On the outside of each side wall, the hood hinge's clamping screw needs a cover that also spreads its pull. It is in plain sight, and sleeves will brush against it.

All depths run inward from the wall's outer face, on the hinge axis. The wall is plastic, 15 mm thick, with a round head of 25 mm radius and a 12 mm hole through it. Inside the hole, a metal spigot with an M5 thread begins 5 mm deep. The hinge pin's tip stands in the same thread at 20 mm, and the screw must not touch it. The screw is an M5 × 25 with a countersunk head.

The hood tilts the joint with 1.1 N m, so the cover must press on the wall out to a large radius. The hood's cheek reaches 10 mm outside the wall; stay within that. 300 a year, wiped with detergent.

The screw length sets the thickness. With the head flush in a 6 mm cap, the tip of a 25 mm screw reaches 19 mm deep, 1 mm short of the hinge pin, and 14 mm of thread engages.

The cap is 50 mm across, the same as the wall's head. At its 25 mm radius, 1.1 N m needs only about 44 N of clamping. It bridges the 12 mm hole, so the screw never pulls on the plastic directly.

Turned from aluminium bar, countersunk and parted off, it needs one chucking. The outer face is a shallow dome of 45 mm radius that falls to a 1.5 mm rim, so sleeves slide over it. A flat of 14 mm in the middle leaves 1.4 mm round the 11.2 mm screw head. Powder coating protects it and hides the turning marks.

The model, in FreeCAD:

```python
"""Hinge cap. It lies on the wall's outer face at z = 0, and z points outward, against the brief's depths."""

import math

import FreeCAD as App
import Part
from FreeCAD import Vector

CLEAR = {2: 2.4, 2.5: 2.9, 3: 3.4, 4: 4.5, 5: 5.5, 6: 6.6, 8: 9}  # ISO 273 medium
CAP_T, CAP_RIM, CAP_FLAT, CAP_DOME = 6, 1.5, 7, 45
HINGE_R = 25


def drill(shape, seats, d, depth):
    for seat in seats:
        shape = shape.cut(Part.makeCylinder(d / 2, depth, seat - Vector(0, 0, depth)))
    return shape


def countersink(shape, seats, d, depth):
    """For ISO 10642."""
    shape = drill(shape, seats, CLEAR[d], depth)
    height = 0.62 * d
    for seat in seats:
        shape = shape.cut(Part.makeCone(d / 2, 1.12 * d, height, seat - Vector(0, 0, height)))
    return shape


flat_end = Vector(CAP_FLAT, 0, CAP_T)
rim_top = Vector(HINGE_R, 0, CAP_RIM)
chord = rim_top - flat_end
sagitta = CAP_DOME - math.sqrt(CAP_DOME**2 - (chord.Length / 2) ** 2)
outward = Vector(-chord.z, 0, chord.x).normalize()
dome_mid = (flat_end + rim_top) * 0.5 + outward * sagitta

outline = Part.makePolygon(
    [rim_top, Vector(HINGE_R, 0, 0), Vector(0, 0, 0), Vector(0, 0, CAP_T), flat_end]
)
dome = Part.Arc(flat_end, dome_mid, rim_top).toShape()
profile = Part.Face(Part.Wire(outline.Edges + [dome]))

cap = profile.revolve(Vector(0, 0, 0), Vector(0, 0, 1), 360)
cap = countersink(cap, [Vector(0, 0, CAP_T)], 5, CAP_T)

result = cap
Part.show(result)
```
